This post carries the left half of a dust extractor's tank and handle. Heights are from the top of the chassis rail, and positions from the post's own axis. A foot plate is welded to the outer side, 15 mm from the axis, up to 123 mm; a 3 mm end closure fits between post and rail. At 696 and 766 mm, M8 bolts pass from front to back and clamp a tank holder and a back plate, whose faces are 30 mm apart and which reach up to 781 mm. The motor box's front plate lies against the rear face, held by 4.8 mm tapping screws at 148 and 298 mm, 4 mm toward the machine's middle. The tank's weight acts 182 mm ahead, up to 660 N in a jolt. Yearly need: 2,000.

A load 182 mm ahead bends the post by 660 × 182, or 120 N·m, all the way down to its foot. Square tube 30 × 30 × 2 mm in S235 gives flat faces for the holder, the plates and the foot's weld. At the holder's holes its section modulus is about 1,260 mm³, so the stress is near 95 MPa.

It is sawn to 791 mm, which ends it 13 mm above the holder. The two M8 holes are opened to 12.25 mm in the front wall, so that a crush sleeve can go in and stand on the rear wall, which has 9 mm holes.

The front plate's screws cut their own thread in the 2 mm rear wall, in 3.9 mm pilot holes. These go through that wall only. Everything is drilled in a jig, and the post is powder coated once its foot is welded on.

The part in CadQuery (millimetres):

```python
"""Left upright.

Origin: on the post's axis at its lower end, 3 mm above the rail; x toward the machine's middle, y to the rear, z up.
The heights in the constants are from the floor, 162 mm below the rail's top.
"""

import cadquery as cq

CLEAR = {4: 4.5, 5: 5.5, 6: 6.6, 8: 9, 12: 13}  # clearance holes
PILOT = {4.2: 3.4, 4.8: 3.9}  # for tapping screws
TUBE = 30
TUBE_WALL = 2
TUBE_R = 3
PLUG_HEAD = 3
HALF = TUBE / 2
CRUSH_D = {8: 12, 12: 18}
CRUSH_PLAY = 0.25
RAIL_X = 200
RAIL_Z = 147
RAIL_TOP = RAIL_Z + HALF
UPRIGHT_Z, UPRIGHT_TOP = RAIL_TOP + PLUG_HEAD, 956
HOLDER_Z = 893
HOLDER_PITCH = 70
HOLDER_ROWS = (-HOLDER_PITCH / 2, HOLDER_PITCH / 2)
FRONT_SCREW_X = 196
FRONT_SCREWS = (310, 460)


def drill(d, places, y, depth=20):
    """Holes at the places (x, z), along y, half the depth to each side."""
    return (
        cq.Workplane("XZ", origin=(0, y, 0))
        .pushPoints(places)
        .circle(d / 2)
        .extrude(depth / 2, both=True)
    )


def square_tube(length):
    bore = TUBE - 2 * TUBE_WALL
    inside = cq.Workplane("XY").rect(bore, bore).extrude(length).edges("|Z").fillet(TUBE_R - TUBE_WALL)
    return cq.Workplane("XY").rect(TUBE, TUBE).extrude(length).edges("|Z").fillet(TUBE_R).cut(inside)


def sleeved(body, d, places):
    """A bolt's hole through the square tube; the near wall is opened for its crush sleeve."""
    return (
        body
        .cut(drill(CLEAR[d], places, 0, TUBE))
        .cut(drill(CRUSH_D[d] + CRUSH_PLAY, places, -HALF, 3 * TUBE_WALL))
    )


side = -1

upright = square_tube(UPRIGHT_TOP - UPRIGHT_Z)
upright = sleeved(upright, 8, [(0, HOLDER_Z + z - UPRIGHT_Z) for z in HOLDER_ROWS])
upright = upright.cut(
    drill(PILOT[4.8], [(side * (FRONT_SCREW_X - RAIL_X), z - UPRIGHT_Z) for z in FRONT_SCREWS], HALF)
)

result = upright
```
